Design the end cap by which a conveyor drum motor rests in its bracket at the gear end. The cap and its shaft stand still while the drum turns behind them. Heights count outward from the drum's end face.

- Bracket: an open slot 21 mm wide, with plus tolerance, for a flatted round 35 mm across and 20 mm long. The bracket's inner face lies at 4 mm, and the cap's shoulder must stay 1 mm short of it.
- Shaft: 15.95 mm across, ending at 19, with a 6 mm cross hole at 9. From 1 mm inside the drum's end face it widens, to 17 mm at the recess's floor.
- The joint is a spring pin of 6 x 30 mm.
- Drum: a turning recess, 47 mm across and 2.5 mm deep, with the shaft seal at its floor. The seal should be sheltered from splashes.
- Load: 1,000 N across the shaft and 51 Nm of torque if the belt jams.
- It must be possible to change it in the field.
- 20,000 are needed a year.

The cap has to fill a bracket slot and pass torque, with no moving faces, so an aluminium die casting suits it. Its flats leave the die with half a degree of draft: 21 mm at the root, 20.65 mm at the tip.

The bore is 16 mm and ends at 19, under a 4 mm floor. That leaves 2.5 mm beside the flats, but 9.5 mm along the wide direction, so the pin runs that way. Both walls are drilled in one pass. The bore has no draft and only 0.05 mm of play on the shaft, so it is cast narrower and bored to size. In a jam each side of the pin carries 51 Nm / 16 mm = 3.2 kN, against about 13 kN for a heavy pin.

Four tapered pockets core out the thick corners, which would otherwise shrink and go porous. The metal between them stays as a spine for the pin.

The flange is 45 mm across and dips 1.5 mm into the drum's recess. It shelters the seal and keeps a gap of 1 mm all round.

The part in OpenSCAD (millimetres):

```openscad
// Closed cap.

$fn = 96;

CAP_D = 35;
CAP_FLATS = 21;
CAP_L = 20;
FLANGE_D = 45;
FLANGE = 3;
SHOULDER_D = 36;
SET_AT = 9;
CAP_BORE = 16;
CAP_SUNK = 1.5;
CLOSED_END = 19;
POCKET_D = 5;
POCKET_X = 11.7;
POCKET_Y = 6.4;
POCKET_TO = 19.5;
CROSS_PIN_D = 6;
TAPER = 0.5;
TOP_FILLET = 0.6;
eps = 0.01;

// How far a pocket's wall leans over its depth.
function lean(depth) = sqrt(abs(depth)) / 6;

// Half of the cap's section: a tapered wall, w from the axis at the flange, with a rounded top edge.
module half_section(w) {
    r = TOP_FILLET;
    cz = FLANGE + CAP_L - r;
    cx = w - (cz - FLANGE) * tan(TAPER) - r / cos(TAPER);
    steps = 12;
    polygon(concat(
        [[0, 0], [w + FLANGE * tan(TAPER), 0]],
        [for (i = [0 : steps])
            let (a = TAPER + (90 - TAPER) * i / steps)
            [cx + r * cos(a), cz + r * sin(a)]],
        [[0, FLANGE + CAP_L]]
    ));
}

module blank_cap() {
    intersection() {
        rotate_extrude() half_section(CAP_D / 2);
        rotate([90, 0, 90])
            linear_extrude(height = FLANGE_D, center = true)
                hull() {
                    half_section(CAP_FLATS / 2);
                    mirror([1, 0]) half_section(CAP_FLATS / 2);
                }
    }
    rotate_extrude()
        polygon([
            [0, -CAP_SUNK],
            [FLANGE_D / 2, -CAP_SUNK],
            [FLANGE_D / 2 - 0.1, 0.2],
            [SHOULDER_D / 2, FLANGE],
            [0, FLANGE]
        ]);
}

module cap_bore(depth) {
    r = CAP_BORE / 2;
    rotate_extrude()
        polygon([
            [0, -CAP_SUNK - eps],
            [r + 0.5, -CAP_SUNK - eps],
            [r + 0.5, -CAP_SUNK],
            [r, 0.5 - CAP_SUNK],
            [r, depth],
            [0, depth]
        ]);
}

// They core out the thick corners, and leave a spine for the pin.
module cap_pockets(top = POCKET_TO) {
    for (x = [-POCKET_X, POCKET_X], y = [-POCKET_Y, POCKET_Y])
        translate([x, y, -CAP_SUNK - eps])
            cylinder(
                h = top + CAP_SUNK + eps,
                r1 = POCKET_D / 2,
                r2 = POCKET_D / 2 - lean(top + CAP_SUNK)
            );
}

difference() {
    blank_cap();
    cap_bore(CLOSED_END);
    cap_pockets();
    translate([0, 0, SET_AT])
        rotate([0, 90, 0])
            cylinder(h = 2 * CAP_D, d = CROSS_PIN_D, center = true);
}
```
